One half of the grip of a handheld electric screwdriver, split through the spindle's axis. Datum: that axis; x rearward, y away from the trigger, in mm. 1,200 a year.

- Gear case: 33 across, x = -4 to 34. Motor: 28 across, x = 35 to 97.
- A clamp with a 37.1 bore holds the front as far as x = 13; its 5 mm set screw passes at x = 4.
- Trigger lever: 12 wide, enters the grip from x = 112 to 150, on a pin 2 x 18 at (142, -20). Its return spring, 4 across, pushes at (116, -12).
- Start switch: 12.8 x 6.5 x 5.8, two 2 mm holes 6.5 apart, centred on (129.5, -11).
- Reverse switch: 11.6 x 4 x 4, at (158, 19), slider outward.
- Stop switch: in the gear case, on the trigger's side; its wires come out at about x = 15 and run back between case and grip.
- Cable gland: neck 12, flange 14.8 x 2, on an axis that leaves (172, 0) at 15 degrees toward +y; flange 32 along it. Two lugs on the flange, 5 wide and 16.6 over both, stand square to the split.
- The other half's screw bosses, 5 across, end 7.5 above the split at (108, ±7) and 9 above it at (172, ±7).
- It must hang from a balancer.

A hand-shaped shell with seats for motor, switches, lever and gland suits moulding, so it is ABS with a 2 mm wall, parted on the spindle's axis. The grip narrows to about 36 mm across at x = 68 and swells to 48 mm at x = 148, which stops the hand from sliding back. Nine shallow grooves on the side away from the lever improve the hold.

Two ribs, 1.1 mm thick, cradle the motor. With 0.6 degrees of draft they are 1.2 mm at the wall, 0.6 of its thickness, which keeps sink marks off the outside. The switches' ribs reach 1.6 to 1.7 mm there, so faint marks will show outside them. Pegs and ribs seat the start switch, and a curved rib centres the lever's spring.

The screws lie in wells that rise past the split to the other half's bosses. A 9.5 mm screw then reaches, where a flush one would have to be over three times as long. Each boss enters its well by 1.2 mm and locates the halves.

The openings for lever and slider stand on the split, and their ends lean 4 degrees, so the mould shuts there without side cores. An eye near the tail, a hole 2 mm across in a stub on each half, takes the balancer's bail. It stands at (175, 0), midway between the screw wells, which leaves about 1.5 mm between stub and wells. At (175, -5) it would be 3.6 mm from the axis of the screw well at (172, -7), whose bore has a radius of 3.6 mm there. Half of stub and hole would be cut away on this half, so the bail could slip out and the tool fall. The other half's designer is asked to put its eye at (175, 0) too, so that the two holes line up.

CAD program (build123d, mm):

```python
"""Lower housing."""

import functools
import math
from build123d import *

CLAMP_X = (-8, 13)
COLLAR_D = 37
GRIP_WALL, DRAFT, END_DRAFT, PAST_GRIP = 2, 1, 4, 26
SHUT_OFF = 4  # the lean of a window's ends, where the mould's cavity shuts on its core
TAIL_BORE, RIB_T, RIB_ROOT, RIB_DRAFT, CORED_WALL = 12, 1.1, 0.5, 0.6, 1.4
MOTOR_RIBS, MOTOR_RIB_W, MOTOR_RIB_LOW, CRADLE_T = (49, 91), 16, 11, 1.3
SPRING_CUP = (4, 1, 80)  # inside radius, thickness, degrees
BOSS_D = 5
BOSS_SPIGOT = 1.2
WELL_D = 6.6
WELL_FLOOR = 1.8
WELL_BOSS = 8.8
GRIP_ROWS = [(CLAMP_X[1] + RIB_ROOT, 19.5), (38, 19.5), (68, 18.2), (95, 18.8), (120, 21.5), (148, 24), (168, 22.5), (182, 17.5), (190, 9)]  # x, radius
TAIL_X = 172
TAIL_ANGLE = 15
TAIL_L = 38
GLAND_GROOVE, GLAND_FLANGE = (TAIL_L - 6, TAIL_L - 4), 14.8
GRIP_SCREWS = [(x, y, z) for x, z in ((108, 7.5), (172, 9)) for y in (-7, 7)]  # where the upper half's bosses stand on the wells
LEVER_PIVOT = (142, -20)
LEVER_W = 12
LEVER_SPRING_X = 116
START_AT = (129.5, -11.05)
LEVER_SPRING_Y = (-21, -12)
LEVER_PIN = (2, 18)
GRIP_GROOVES, GROOVE_R, GROOVE_DEPTH, GROOVE_OFFSET = [46 + 6 * k for k in range(9)], 2, 0.4, 0.7
HANGER_AT = (175, 0)  # midway between the screw wells, clear of both
REVERSE_AT, REVERSE_L, REVERSE_TRAVEL = (158, 19), 11.6, 2.5
LOCK_X = 4
LOCK_HOLE = 5.2
CASE_D = 33
CASE_SHOULDER = -4
MOTOR_X = 35
MOTOR_D = 28
MOTOR_L = 62
LEVER_SPRING = (0.45, 4, 8, 14)  # wire, outside, active coils, free length; 5.7 N at rest
SUB_MICROSWITCH_T = 5.8  # case thickness
SUB_MICROSWITCH_PITCH = 6.5  # between the mounting holes
SUB_MICROSWITCH_HOLE = 2  # mounting hole
X = Vector(1, 0, 0)
Z = Vector(0, 0, 1)
CUT = Mode.SUBTRACT
UP = (Align.CENTER, Align.CENTER, Align.MIN)


def facing(at, way, x_dir=None):
    """The place at a point whose z runs along way."""
    return Location(Plane(origin=at, x_dir=x_dir, z_dir=way))


def across(axis, at=0):
    """The sketch plane across an axis: (y, z) for x, (x, z) for y, (x, y) for z."""
    return {"x": Plane.YZ.offset(at), "y": Plane.XZ.offset(-at), "z": Plane.XY.offset(at)}[axis]


def block(xs, ys, zs, mode=Mode.ADD):
    with Locations(tuple(sum(span) / 2 for span in (xs, ys, zs))):
        Box(*(abs(b - a) for a, b in (xs, ys, zs)), mode=mode)


def cornered(corners):
    """Draws an outline of corners (u, v) or (u, v, radius)."""
    Polygon(*[c[:2] for c in corners], align=None)
    for u, v, radius in (c for c in corners if len(c) == 3):
        fillet(vertices().sort_by_distance((u, v, 0))[0], radius)


def rods(points, way, d, length, mode=Mode.ADD):
    with Locations(*[facing(p, way) for p in points]):
        Cylinder(d / 2, length, align=UP, mode=mode)


def drill(points, way, d, depth):
    rods(points, way, d, depth, CUT)


def about(middle, size):
    return middle - size / 2, middle + size / 2


def rise(run, angle):
    return run * math.tan(math.radians(angle))


TAIL = Pos(TAIL_X, 0, 0) * Rot(0, 0, TAIL_ANGLE)


@functools.cache
def grip_body(wall):
    """The upper half of the grip's outer form, or of the room that lies a wall inside it."""
    rows = [(x, r - wall) for x, r in GRIP_ROWS[:-2]] + [(GRIP_ROWS[-2][0] - 0.5 * wall, GRIP_ROWS[-2][1] - 0.85 * wall), (GRIP_ROWS[-1][0] - wall, GRIP_ROWS[-1][1] - 0.3 * wall)]
    collar, shoulder, lean = COLLAR_D / 2 - wall, rows[0][0] + 0.7 * wall, rise(1, END_DRAFT)
    with BuildPart() as body:
        with BuildSketch() as section:
            with BuildLine():
                first = (shoulder + lean, rows[0][1])
                mouth = [(CASE_SHOULDER, CASE_D / 2), (CASE_SHOULDER + lean * (GRIP_WALL - wall), collar)][:1 + (wall < GRIP_WALL)]
                Polyline(rows[-1], (rows[-1][0] + lean * rows[-1][1], 0), (CASE_SHOULDER, 0), *mouth, (shoulder, collar), first)
                Spline(first, *rows[1:])
            make_face()
            fillet(section.vertices().sort_by_distance(Vector((shoulder, collar) if wall < GRIP_WALL else first))[0], RIB_ROOT)
        revolve(axis=Axis.X, revolution_arc=180)
    return body.part


def grip_radius(x):
    return max(point.Z for point, _ in grip_body(0).find_intersection_points(Axis((x, 0, 0), Z)))


def tail_body(rows):
    """The upper half of the cable tail; rows: (along, diameter) or (along, diameter, radius)."""
    with BuildPart() as tail:
        with BuildSketch():
            cornered([(rows[0][0], 0), (rows[-1][0], 0), *[(s, d / 2, *radius) for s, d, *radius in rows[::-1]]])
        revolve(axis=Axis.X, revolution_arc=180)
    return TAIL * tail.part


def posts(points, d, high=PAST_GRIP, draft=RIB_DRAFT, corner=0, mode=Mode.ADD):
    """Posts that grow from these points toward the wall; with the draft reversed, the holes in them."""
    for x, y, low in points:
        with BuildPart(mode=Mode.PRIVATE) as post:
            with Locations((x, y, low)):
                Cone(d / 2, d / 2 + rise(high - low, draft), high - low, align=UP)
            if corner:
                fillet(post.edges().sort_by(Axis.Z)[0], corner)
        add(post.part, mode=mode)


def rib(xs, ys, low=0):
    """A rib that grows from a height above the parting toward the wall."""
    with BuildPart(mode=Mode.PRIVATE) as web:
        block(xs, ys, (low, PAST_GRIP))
        draft(web.faces().filter_by(Axis.Z, reverse=True), across("z", low), -RIB_DRAFT)
    add(web.part)


START_PEGS, LEVER_WINDOW = [(x, START_AT[1], SUB_MICROSWITCH_T / 2) for x in about(START_AT[0], SUB_MICROSWITCH_PITCH)], LEVER_W / 2 + 0.3
LEVER_NOTCH = ((111, LEVER_PIVOT[0] + 9), (-30, LEVER_PIVOT[1] + 5.5), LEVER_WINDOW)
SLIDER_NOTCH = (about(REVERSE_AT[0], 4.6 + REVERSE_TRAVEL), (REVERSE_AT[1], 30), 1.7)
WIRE_NOTCH = ((CLAMP_X[1] - 2, CLAMP_X[1] + 4), (1.2 - COLLAR_D / 2, 0), 2.5)  # the stop switch's wires pass


def notch(xs, ys, high, lean=DRAFT, corner=RIB_ROOT, mode=CUT):
    """An opening that stands on the parting."""
    with BuildPart(mode=Mode.PRIVATE) as opening:
        block(xs, ys, (0, high))
        draft(opening.faces().filter_by(Axis.Z, reverse=True), Plane.XY, lean)
        if corner:
            fillet(opening.edges().group_by(Axis.Z)[-1].filter_by(Axis.Y), corner)
    add(opening.part, mode=mode)


def cores(points, d, corner=0):
    """Cores the posts that end at these points down to the wall."""
    with BuildPart(mode=Mode.PRIVATE) as pins:
        posts(points, d, draft=-RIB_DRAFT)
        add(grip_body(CORED_WALL), mode=Mode.INTERSECT)
        if corner:
            fillet(pins.faces().filter_by(GeomType.REVOLUTION).edges(), corner)
    add(pins.part, mode=CUT)


def grip_half(boss_d, boss_ends):
    lean, (front, rear), gland = rise(GRIP_WALL, END_DRAFT), GLAND_GROOVE, GLAND_FLANGE + 0.2
    with BuildPart() as inside:
        for x in MOTOR_RIBS:
            rib(about(x, RIB_T), about(0, MOTOR_RIB_W), low=MOTOR_RIB_LOW)
        drill([(MOTOR_X, 0, 0)], X, MOTOR_D + 0.2, MOTOR_L)
        posts(boss_ends, boss_d, corner=RIB_ROOT)
        posts([(*LEVER_PIVOT, LEVER_WINDOW)], LEVER_PIN[0] + 2 * RIB_T)
        for x, y, z in START_PEGS:  # hold the start switch between them
            rib(about(x, CRADLE_T), about(y - 1, 5), low=z)
        with BuildSketch(*map(Plane, START_PEGS)):  # pegs in its holes
            SlotOverall(SUB_MICROSWITCH_HOLE - 0.05, CRADLE_T, rotation=90)
        extrude(amount=0.4 - SUB_MICROSWITCH_T / 2, taper=RIB_DRAFT)
        centre = (LEVER_SPRING_X, LEVER_SPRING_Y[1] - math.sqrt(SPRING_CUP[0]**2 - (LEVER_SPRING[1] / 2)**2) + 0.03)
        with BuildSketch():  # the lever's spring centres itself in a curved rib
            with BuildLine(mode=Mode.PRIVATE) as bow:
                CenterArc(centre, SPRING_CUP[0] + SPRING_CUP[1] / 2, 90 - SPRING_CUP[2] / 2, SPRING_CUP[2])
            SlotArc(bow.edge(), SPRING_CUP[1])
        extrude(amount=PAST_GRIP, taper=-RIB_DRAFT)
        for x in about(REVERSE_AT[0], REVERSE_L + 0.5):  # cradle of the reverse switch
            rib(about(x, CRADLE_T), (REVERSE_AT[1] - 5.2, REVERSE_AT[1] + 6))
        add(grip_body(GRIP_WALL / 2), mode=Mode.INTERSECT)
    with BuildPart() as half:
        add(grip_body(0))
        add(tail_body([(8, 22), (TAIL_L - lean, 17), (TAIL_L, TAIL_BORE)]))
        fillet(half.edges(Select.NEW).filter_by(lambda edge: edge.center().Z > 1), 2 * RIB_ROOT)
        posts([(*HANGER_AT, 15)], 5.3, 23, -DRAFT)  # eye for a balancer's bail
        fillet(half.edges(Select.NEW), RIB_ROOT)
        for x in GRIP_GROOVES:  # deepest opposite the lever, they run out toward the sides
            with Locations(facing((x, -GROOVE_OFFSET, 0), X, -Z)):
                Torus(grip_radius(x) + GROOVE_OFFSET + GROOVE_R - GROOVE_DEPTH, GROOVE_R, mode=CUT)
        add(grip_body(GRIP_WALL), mode=CUT)
        add(tail_body([(4, 18), (front - lean, 13.5), (front, gland, RIB_ROOT), (rear, gland, RIB_ROOT), (rear + lean, TAIL_BORE), (TAIL_L, TAIL_BORE)]), mode=CUT)
        notch(*LEVER_NOTCH, SHUT_OFF)
        add(inside.part)
        lining = max(half.faces(), key=lambda face: len(face.inner_wires())).edges()
        fillet([root for root in half.edges(Select.NEW) if root in lining], RIB_ROOT)
        pin_end = LEVER_PIN[1] / 2 + 0.1
        drill([(*LEVER_PIVOT, 0)], Z, LEVER_PIN[0], pin_end)
        cores([(*LEVER_PIVOT, pin_end)], LEVER_PIN[0] - 0.3)
        posts([(LOCK_X, 0, CASE_D / 2 - 1)], LOCK_HOLE, draft=DRAFT, mode=CUT)
        drill([(*HANGER_AT, 20)], Z, 2, 4)
        notch(*WIRE_NOTCH)
        with BuildSketch(Plane(TAIL * Pos((front + rear) / 2, 0, 5))) as eye:  # keys the gland against turning
            SlotOverall(7, 3, rotation=90)
        extrude(eye.sketch, amount=7, taper=-DRAFT, mode=CUT)
        notch(about(REVERSE_AT[0], REVERSE_L + 0.2), (REVERSE_AT[1] - 4.1, REVERSE_AT[1] + 0.1), 2.05, corner=0)
        notch(*SLIDER_NOTCH, SHUT_OFF)
    return half.part


ends = [(x, y, -z - BOSS_SPIGOT) for x, y, z in GRIP_SCREWS]
with BuildPart() as half:
    add(grip_half(WELL_BOSS, ends))
    posts(ends, WELL_BOSS, 0)  # the wells reach past the parting
    drill(ends, Z, BOSS_D + 0.2, BOSS_SPIGOT)  # the upper half's bosses enter, and locate it
    fillet(half.faces(Select.LAST).filter_by(Axis.Z).sort_by(SortBy.AREA)[:len(ends)].edges(), RIB_ROOT)
    drill(ends, Z, 3.2, BOSS_SPIGOT + WELL_FLOOR)
    posts([(x, y, WELL_FLOOR - z) for x, y, z in GRIP_SCREWS], WELL_D, corner=RIB_ROOT, mode=CUT)
    mirror(about=Plane.XY, mode=Mode.REPLACE)

result = half.part
```
